- Cross bar under the crate tray of a delivery robot. Two are used: one ties two uprights together, the other stands free between the crates.
- Datum: mid-length, top face.
- Ends: the uprights' inner faces stand at ±290 mm, each with a 9 mm hole 15 mm below the datum.
- Top: the tray is held by M6 screws at ±264 mm.
- Underneath: rubber mounts at ±222 mm, whose M6 studs reach 8 mm up. The mounts' upper faces lie 30 mm below the datum.
- Load: half of each 20 kg crate, 200 N, and 500 N with kerb jolts.
- Damp and spray from below.
- 20 a year, one part for both places.

With 500 N at the middle of the 444 mm between mounts, the bar sees 500 × 0.444 / 4 = 56 N m. Stock 30 × 30 slotted profile has a section modulus of about 2,000 mm³, so the stress is 28 MPa, well within 6063-T6.

The profile also fills the 30 mm between mounts and tray exactly. Its upper slot takes sliding nuts for the tray screws, and its lower slot nuts for the mounts' studs, so nothing is drilled across the bar.

Sawn to 580 mm, it fits between the uprights. Its core lies in the middle, in line with their holes, and is tapped M8 for 24 mm at both ends. The free-standing bar doesn't use those threads, but one part for both places is simpler than two. The bar is anodised against the spray.

CAD program (CadQuery, mm):

```python
"""Deck bearer, drawn on end: z runs along the bar from one sawn end, and the origin lies in the core.

The brief's datum is at z = 290, 15 mm out from the core; the four sides are alike, so any can be the top.
"""

import cadquery as cq

WIDTH = 700
PROFILE = 30  # 30-series slotted profile, slot 8, with a 6.8 core for M8
HALF = PROFILE / 2
SLOT = [(4.1, 0), (4.1, 2), (8.25, 2), (8.25, 5.2), (4.4, 9)]  # half width, depth
CORE_D, CORE_THREAD, CORE_TAP_DEPTH = 6.8, 8, 24
IN_Y = WIDTH / 2 - PROFILE

length = 2 * (IN_Y - PROFILE)

bar = cq.Workplane("XY").rect(PROFILE, PROFILE).extrude(length).edges("|Z").fillet(2)

t_slot = (
    cq.Workplane("XY")
    .polyline([(w, d - HALF) for w, d in SLOT + [(-w, d) for w, d in SLOT[::-1]]])
    .close()
    .extrude(length)
)
for angle in (0, 90, 180, 270):
    bar = bar.cut(t_slot.rotate((0, 0, 0), (0, 0, 1), angle))

bores = (
    cq.Workplane("XY")
    .circle(CORE_D / 2)
    .extrude(length)
    .rarray(23.2, 23.2, 2, 2)
    .circle(1.7)
    .extrude(length)
)
taps = (
    cq.Workplane("XY")
    .circle(CORE_THREAD / 2)
    .extrude(CORE_TAP_DEPTH)
)

result = (
    bar.cut(bores)
    .cut(taps)
    .cut(taps.translate((0, 0, length - CORE_TAP_DEPTH)))
)
```
